- Two of these close round a camera and let it tilt from level to 80° down, in the nose of a quadcopter. Preferably one shape for both: 100,000 a year.
- Datum: tilt axis, at the camera's middle plane. The axis is 26.4 mm above the floor, and 10 mm must stay free.
- Camera: body 8.5 x 8.5 x 3 mm, its back 1.0 mm ahead of the axis. Lens barrel 8.2 mm in diameter, ending 12.8 mm ahead. A flat ribbon, up to 5 mm wide, leaves backward.
- Support: a wall on each side, from 6.5 to 7.6 mm, with a round-bottomed seat 3.8 mm wide.
- Drive, on one side: a crank from 7.9 to 9.9 mm, bore 2.92 mm with a flat 1.06 mm behind the axis.
- On the other side: a torsion spring of 0.3 mm wire, 3.7 mm inside, which needs a hold for its straight end. Up to 3 N·mm. It lies from 7.95 to 9.9 mm, with the straight end outermost. A fork from 10.2 mm outward, open 3.6 mm wide for a shaft end, keeps it from sliding off.
- Nose opening: 13 mm wide. Servo: 10 mm behind the axis.

One mould can make both halves if each fits its own copy turned over. So each half has a 1.1 mm dowel above the axis and a matching hole at the same distance below. The two are glued.

Together they form a 14 mm drum with a 10.4 mm barrel, which leaves a 1 mm wall round the lens. The barrel ends 13.2 mm ahead of the axis. Swinging down, its edge reaches at most 14.0 mm below the axis and stays 12.4 mm off the floor.

Each side carries a 3.6 mm trunnion. A collar before it leaves 0.15 mm to the wall, so the camera cannot wander sideways. Beyond it a 3 mm stub with a flat takes the crank on one side. On the other, a slot 0.5 mm wide in its end holds the spring's straight end. Both stubs have both features, since the halves are the same.

ABS glues well and is stiff enough for 3 N·mm. The mould parts at the joint face.

The model, in FreeCAD:

```python
"""Camera housing half. Two of these, one turned over, close round the camera module. The tilt axis is x, and the lens looks along -y."""

import math

import FreeCAD as App
import Part
from FreeCAD import Vector

WALL = 1.0
PLAY = 0.1  # a side, round pieces that lie in a moulded seat
LEAD_IN = 0.3
SLOT_HALF = 6.4
DRUM_D, DRUM_HALF, BARREL_D, BARREL_LENGTH, LENS_D = 14, 6.1, 10.4, 13.2, 8.2
TRUNNION_D, STUB_D, STUB_FLAT = 3.6, 3.0, 1.1  # the stub has the size of the servo's output
SENSOR, SENSOR_BACK, DOWEL_AT, DOWEL_D, RIBBON_WAY = (8.5, 3), 1.0, (2.2, 4.6), 1.1, (5, 1.2)
CRANK_X = 7.9
CRANK_THICK = 2.0
CRANK_END, STUB_OUT = CRANK_X + CRANK_THICK, 0.8  # the camera's stubs stand out past crank and tilt spring
STUB_SLOT, STUB_END = (1.7, 0.5), CRANK_END + STUB_OUT  # deep and wide, for the tang of the tilt spring
SENSOR_Y = -SENSOR_BACK - SENSOR[1] / 2
TAPER = math.tan(math.radians(1))
ORIGIN, X, Y, Z = Vector(0, 0, 0), Vector(1, 0, 0), Vector(0, 1, 0), Vector(0, 0, 1)


def stub(press=0.0, end=CRANK_END):
    """A shaft end with a flat and a lead-in, along x from the cranks' plane. With press, the hole for it"""
    r = (STUB_D - press) / 2
    flat = STUB_FLAT - press / 2
    h = math.sqrt(r**2 - flat**2)
    top, bottom = Vector(CRANK_X, flat, h), Vector(CRANK_X, flat, -h)
    arc = Part.Arc(top, Vector(CRANK_X, -r, 0), bottom).toShape()
    profile = Part.Face(Part.Wire([arc, Part.LineSegment(bottom, top).toShape()]))
    part = profile.extrude(X * (end - CRANK_X))
    if not press:
        part = part.makeChamfer(LEAD_IN, [e for e in part.Edges if e.CenterOfMass.x > end - 0.001])
    return part


def camera_outside():
    """Half of the drum and of the lens's barrel."""
    drum = Part.makeCone(DRUM_D / 2, DRUM_D / 2 - DRUM_HALF * TAPER, DRUM_HALF, ORIGIN, X)
    drum = drum.makeFillet(1.5, [e for e in drum.Edges if e.CenterOfMass.x > DRUM_HALF - 0.001])
    drum = drum.rotated(ORIGIN, X, 90)  # the seam goes under the barrel
    barrel = Part.makeCylinder(BARREL_D / 2, BARREL_LENGTH, ORIGIN, -Y)
    barrel = barrel.makeFillet(0.8, [e for e in barrel.Edges if e.CenterOfMass.y < -BARREL_LENGTH + 0.001])
    barrel = barrel.common(Part.makeBox(BARREL_D, 2 * BARREL_LENGTH, 2 * BARREL_D, Vector(0, -1.5 * BARREL_LENGTH, -BARREL_D)))
    return drum.fuse(barrel).removeSplitter()


def centred_box(length, width, height, centre):
    return Part.makeBox(length, width, height, centre - Vector(length, width, height) / 2)


def drum_cavity():
    """The room inside the drum, with draft."""
    depth = DRUM_HALF - WALL
    draft = depth * TAPER
    r = DRUM_D / 2 - WALL
    room = Part.makeCone(r, r - draft, depth, ORIGIN, X)
    # bosses for the dowels
    boss = Part.makeCone(1.9, 1.9 + draft, depth, Vector(0, dowel_y, dowel_z + 0.6), X)
    # wall behind the module
    front = -SENSOR_BACK + PLAY
    back = front + WALL
    z = -DRUM_D / 2
    outline = Part.makePolygon([
        Vector(0, front, z),
        Vector(depth, front - draft, z),
        Vector(depth, back + draft, z),
        Vector(0, back, z),
        Vector(0, front, z),
    ])
    wall = Part.Face(outline).extrude(Z * DRUM_D)
    return room.cut([boss, boss.mirror(ORIGIN, Z), wall])


dowel_y, dowel_z = DOWEL_AT
half = camera_outside()
start = DRUM_HALF - WALL / 2
for d, to in ((TRUNNION_D + 1.8, SLOT_HALF - 0.05), (TRUNNION_D, CRANK_X)):  # thrust collar and trunnion
    half = half.fuse(Part.makeCylinder(d / 2, to - start, Vector(start, 0, 0), X))
half = half.fuse(stub(end=STUB_END)).removeSplitter()
half = half.cut(centred_box(2 * STUB_SLOT[0], TRUNNION_D, STUB_SLOT[1], Vector(STUB_END, 0, 0)))
half = half.cut(drum_cavity())

seat = SENSOR[0] + 2 * PLAY
half = half.cut(centred_box(seat, SENSOR[1] + 2 * PLAY, seat, Vector(0, SENSOR_Y, 0)))
half = half.cut(Part.makeCylinder(LENS_D / 2 + PLAY, BARREL_LENGTH, Vector(0, -SENSOR_BACK - 1, 0), -Y))
half = half.cut(centred_box(RIBBON_WAY[0], DRUM_D, RIBBON_WAY[1], Vector(0, SENSOR_Y + DRUM_D / 2, 0)))

half = half.fuse(Part.makeCylinder(DOWEL_D / 2, 1.5, Vector(0, dowel_y, dowel_z), -X))
half = half.cut(Part.makeCylinder(DOWEL_D / 2 + PLAY, 2, Vector(0, dowel_y, -dowel_z), X))

result = half.removeSplitter()
Part.show(result)
```
